A portable spot welder is shut by squeezing a lever down on a fixed handle. Design the fixed handle. Datum: the centre of the cross pin at its front end.

- Pin: 8 mm, held in two cheeks 46 mm apart. A link 5 mm thick turns on it at each side, from 17.5 to 22.5 mm off centre.
- Rear: stands on a flat, earthed metal roof 24.5 mm below the datum, with M5 threads 122 mm back, ±16.5 across. The distance between pin and threads varies by up to 1 mm either way.
- The lever is a channel, 21.4 mm wide inside, that closes over the handle from above.
- The lever lands on an M5 screw 138.5 mm back, adjustable about 25.5 mm above the datum, with up to 210 N.
- Two 4 mm mains wires, sleeved in glass, rise through the roof 121.5 mm back, through a 10 mm opening, and must reach a switch below and ahead of the pin, clear of the links. A silicone sleeve, 10.4 mm outside, is pressed through the opening and on up the handle, and keeps them off the edges.
- Gloved fingers pass underneath.
- 4,000 a year.

Hub, grip, column and wire duct are one shape, so it is one gravity die-casting in A356-T6, parted down its middle, machined and painted. It is held in the hand and carries mains wires, so it must be earthed, through the foot screws. Paint on their seats would break that path, so both seats are masked before painting, and the screw heads bear on bare aluminium.

The grip is 19.5 mm wide, to go inside the lever's channel, and leaves 30 mm over the roof for fingers. A groove along its top, 10 mm wide at the floor, takes the wires up from a 10 mm hole in the column. Two pairs of ribs pinch them, and a closed well ahead of the pin leads them down, away from the links.

The hub is spot-faced to 35 mm across, so that the links run on flat faces. The foot's screw holes are slotted by 1 mm each way, which takes up the varying length without straining the pin.

Behind the column a boss holds the stop screw. It is tapped for 10 mm only and relieved to 5.5 mm from below, so the screw can be lowered without a long thread to cut.

CAD program (CadQuery, mm):

```python
"""Fixed handle. The brief's datum, the centre of the cross pin, is REAR_PIVOT, at x = 14.5, z = 130.5; x runs back and z up."""

from math import radians, tan
import cadquery as cq

CLEAR = {4: 4.5, 5: 5.5, 6: 6.6, 10: 10.5, 12: 12.5, 14: 14.5}
DRAFT = 1.5
STOCK = 1
WIDTH, HEIGHT = 90, 106
SIDE = WIDTH / 2
CHEEK_Y = 23
PIVOT_Z, REAR_PIVOT_X = 130.5, 14.5
PIN_D = 8
SHIM_T = 0.5
PAD_Y = CHEEK_Y - SHIM_T
COVER_END = 168
WIRE_X = 136
WIRE_D = 10
LINK_T = 5
LINK_Y = PAD_Y - LINK_T
HANDLE_Y, HANDLE_TOP, HANDLE_UNDER, HANDLE_KNEE_X, HANDLE_NOSE_R, HUB_R, ARCH_R = 9.75, 150, 136.5, 27, 7.5, 6.5, 12
COLUMN_X, FOOT_X, FOOT_Y, FOOT_H, FOOT_SCREW_Y, FOOT_SEAT = (129, 145), 143, 23.5, 11, 16.5, 5.5
GROOVE_Y, GROOVE_Z, GROOVE_END, NIB_X, NIB_R = 5.5, 141.5, 141.5, (56, 101), 1.3
SNOUT_X = (-1, 15)
SNOUT_Z = 138
SNOUT_R = 5
WELL_X = (2, 10)
SHOULDER_X, SHOULDER_Z = (19, 22.5, 26), (134, 140)
SPOT_D, FOOT_PLAY = 14, 1  # the foot is slotted, as the distance from pin to threads varies
STOP_X = 153
STOP_BOSS_R = 6.5
STOP_BOSS_TOP = 131
STOP_FACE_X = COLUMN_X[1] + 0.2
FOOT_SEAT_D = 10
Y = cq.Vector(0, 1, 0)
Z = cq.Vector(0, 0, 1)


def slope(length, angle=DRAFT):
    return length * tan(radians(angle))


def pair(x, y, z):
    return [cq.Vector(x, -y, z), cq.Vector(x, y, z)]


REAR_PIVOT = cq.Vector(REAR_PIVOT_X, 0, PIVOT_Z)
FOOT_SCREWS = pair((COLUMN_X[0] + FOOT_X + 1) / 2, FOOT_SCREW_Y, HEIGHT)
STOP_TAP = 10
STOP_RELIEF = STOP_BOSS_TOP - STOP_TAP - HEIGHT


def bore(point, way, d, depth):
    return cq.Workplane(obj=cq.Solid.makeCylinder(d / 2, depth, point, way))


def block(xs, half, zs):
    return cq.Workplane("XY", origin=(sum(xs) / 2, 0, sum(zs) / 2)).box(xs[1] - xs[0], 2 * half, zs[1] - zs[0])


def rectangle(xs, zs):
    return cq.Sketch().push([(sum(xs) / 2, sum(zs) / 2)]).rect(xs[1] - xs[0], zs[1] - zs[0])


def rounded(length, width, radius):
    return cq.Sketch().rect(length, width).vertices().fillet(radius).reset()


def drafted(sketch, height, angle=DRAFT):
    """The sketch drawn up or down from XY, narrowing with sharp corners."""
    outline = sketch.reset().wires().val()
    end = outline.offset2D(-slope(abs(height), angle), "intersection")[0]
    return cq.Workplane(obj=cq.Solid.makeLoft([outline, end.translate(cq.Vector(0, 0, height))]))


def casting_side(sketch, half):
    """The side view drawn out both ways from the parting plane."""
    return drafted(sketch, half).union(drafted(sketch, -half)).rotate((0, 0, 0), (1, 0, 0), 90)


def handle_groove():
    """The groove for the switch wires, with ribs that pinch them, and the well that leads them down ahead of the pivot."""
    top = HANDLE_TOP + 5
    groove = cq.Workplane("XY")
    for xs, floor in (((WELL_X[0], GROOVE_END), GROOVE_Z), ((WELL_X[0], SHOULDER_X[1]), SNOUT_Z - 1.5), (WELL_X, PIVOT_Z - HANDLE_NOSE_R - 2)):
        channel = drafted(rounded(xs[1] - xs[0], 2 * GROOVE_Y, 3), floor - top, 2)
        channel = channel.translate((sum(xs) / 2, 0, top))
        groove = groove.union(channel) if groove.solids().size() else channel
    for x in NIB_X:
        for p in pair(x, GROOVE_Y, GROOVE_Z):
            nib = cq.Solid.makeCone(NIB_R + slope(top - GROOVE_Z, 2), NIB_R, top - GROOVE_Z, p, Z)
            groove = groove.cut(cq.Workplane(obj=nib))
    return groove


def handle_casting():
    """Parted down its middle."""
    base, chin = HEIGHT - 1.5 * STOCK, (REAR_PIVOT_X + 3.5, PIVOT_Z - HANDLE_NOSE_R)
    side = (
        cq.Sketch()
        .polygon([chin, (HANDLE_KNEE_X + 2, HANDLE_UNDER), (COLUMN_X[0], HANDLE_UNDER), (COLUMN_X[0], base), (COLUMN_X[1], base), (COLUMN_X[1], HANDLE_TOP),
                  (HANDLE_KNEE_X, HANDLE_TOP), (SNOUT_X[1], SNOUT_Z), (SNOUT_X[0], SNOUT_Z), (SNOUT_X[0], chin[1]), chin])
        .vertices("<X")
        .fillet(SNOUT_R)
    )
    for corner, radius in (((COLUMN_X[0], HANDLE_UNDER), ARCH_R), ((COLUMN_X[1], HANDLE_TOP), 4), (chin, HANDLE_NOSE_R)):
        side = side.reset().vertices(cq.NearestToPointSelector((*corner, 0))).fillet(radius)
    casting = (
        casting_side(side, HANDLE_Y)
        .edges()
        .filter(lambda e: abs(e.Center().y) > HANDLE_Y - 0.01 and e.Center().z > HEIGHT and e.Center().x > HANDLE_KNEE_X + 5)
        .fillet(1.5)
    )
    foot = (
        casting_side(rectangle((COLUMN_X[0], FOOT_X + 1), (base, HEIGHT + FOOT_H + 0.5)), FOOT_Y)
        .edges()
        .filter(lambda e: abs(e.Center().y) > FOOT_Y - 0.01 and e.Center().z > HEIGHT)
        .fillet(1)
    )
    boss = (
        casting_side(rectangle((COLUMN_X[1] - 2, STOP_X + STOP_BOSS_R), (base, STOP_BOSS_TOP + STOCK)), STOP_BOSS_R)
        .edges()
        .filter(lambda e: e.Center().x > STOP_X and abs(e.Center().y) > STOP_BOSS_R - 0.1)
        .fillet(STOP_BOSS_R - 1)
    )
    casting = casting.union(foot).union(boss)
    hub_y = LINK_Y + STOCK
    for way in (Y * -1, Y):
        hub = cq.Solid.makeCone(HUB_R + 0.3, HUB_R + 0.3 - slope(hub_y), hub_y, REAR_PIVOT, way)
        casting = casting.union(cq.Workplane(obj=hub))
    # the shoulders behind the links
    shoulders = casting_side(
        cq.Sketch().polygon([(SHOULDER_X[1], SHOULDER_Z[0]), (SHOULDER_X[2], SHOULDER_Z[0]), (SHOULDER_X[2], SHOULDER_Z[1]),
                             (SHOULDER_X[0], SHOULDER_Z[1]), (SHOULDER_X[1], SHOULDER_Z[0])]),
        CHEEK_Y - 1,
    )
    return casting.union(shoulders).cut(handle_groove())


handle = (
    handle_casting()
    .cut(block((0, COVER_END), WIDTH, (0, HEIGHT)))
    .cut(bore(REAR_PIVOT - Y * SIDE, Y, PIN_D, WIDTH))
)
for way in (Y * -1, Y):
    handle = handle.cut(bore(REAR_PIVOT + way * LINK_Y, way, SPOT_D, CHEEK_Y))
# the foot's slots and the screws' seats; the seats are masked before painting, as they earth the handle
for z, width, radius in ((0, CLEAR[5], 2.5), (FOOT_SEAT, FOOT_SEAT_D, FOOT_SEAT_D / 2 - 0.01)):
    for p in FOOT_SCREWS:
        slot = cq.Workplane("XY", origin=(p + Z * z).toTuple()).placeSketch(rounded(width + 2 * FOOT_PLAY, width, radius)).extrude(FOOT_H)
        handle = handle.cut(slot)
handle = (
    handle
    .cut(bore(cq.Vector(WIRE_X, 0, HEIGHT), Z, WIRE_D, HANDLE_TOP - HEIGHT))
    .cut(block((STOP_FACE_X, COVER_END), WIDTH, (STOP_BOSS_TOP, HANDLE_TOP)))
    .cut(bore(cq.Vector(STOP_X, 0, STOP_BOSS_TOP), Z * -1, 5, STOP_TAP))
    .cut(bore(cq.Vector(STOP_X, 0, HEIGHT), Z, CLEAR[5], STOP_RELIEF))
)

result = handle
```
